Your part is the middle length of a hoe's rear toolbar. Measure from its centre along the bar.

- It is clamped to a lifting boom by U-bolts at ±306 and ±434 mm.
- At each end a 60 mm square tube slides into it, from 970 mm outward, and carries a hoe unit at 1,830 mm. These extensions must come out for transport.
- M12 bolts at 1,020 and 1,130 mm hold each extension. They come down through a block on top, which ends at 1,270 mm. Their nuts must tighten on the extension itself, so that your part isn't crushed.
- Worst load: one tine hits a stone and is pulled rearward with 4.2 kN, 586 mm below the bar.

It is outdoors all season. Fifty a year.

The stone load sets the section. From the tine to the outer clamp it bends the bar by 4.2 × (1.83 − 0.434) = 5.9 kNm, and twists it by 2.5 kNm. Square tube of 70 × 70 × 4 sees about 284 MPa in bending and 70 in shear, or 309 combined. S355 holds that, but with only 15 % in hand; S235 would yield.

The same tube has a 62 mm opening, so a 60 mm extension slides in with 2 mm of play and needs no machining. The bolts draw it up against the top wall, which takes out the play.

The top wall has 13.5 mm holes for the bolts, and the bottom wall 28 mm holes that let nut and socket through to the extension. Both rows lie on the middle of their walls, where a rearward pull bends the bar least.

It is sawn to 2,540 mm, so it ends level with the blocks, and drilled in a jig.

The model, in FreeCAD:

```python
"""Rear toolbar. The nuts of the splices pass its bottom wall and bear on the extensions"""

import FreeCAD as App
import Part
from FreeCAD import Vector

SIDES = (-1, 1)
CLEAR = {3: 3.4, 5: 5.5, 6: 6.6, 8: 9, 10: 11, 12: 13.5, 16: 17.5, 20: 22}  # clearance holes, ISO 273
SLEEVE_BAR = (70, 70, 4)
SLEEVE_HALF = 1270
SPLICE_BOLTS = (1020, 1130)
NUT_WAY = 28


def rounded_bar(w, h, r, half):
    """Bar along y, its long edges rounded."""
    bar = Part.makeBox(w, 2 * half, h, Vector(-w / 2, -half, -h / 2))
    long_edges = [e for e in bar.Edges if abs(e.CenterOfMass.y) < 1]
    return bar.makeFillet(r, long_edges)


def make_cross_tube(section, half):
    """Hollow section to EN 10219."""
    w, h, wall = section
    outside = rounded_bar(w, h, 2 * wall, half)
    inside = rounded_bar(w - 2 * wall, h - 2 * wall, wall, half)
    return outside.cut(inside)


bolts = [(0, s * y) for s in SIDES for y in SPLICE_BOLTS]
tube = make_cross_tube(SLEEVE_BAR, SLEEVE_HALF)
for x, y in bolts:
    spot = Vector(x, y, 0)
    tube = tube.cut(Part.makeCylinder(CLEAR[12] / 2, SLEEVE_BAR[1], spot))
    tube = tube.cut(Part.makeCylinder(NUT_WAY / 2, SLEEVE_BAR[1], spot, Vector(0, 0, -1)))

result = tube
Part.show(result)
```
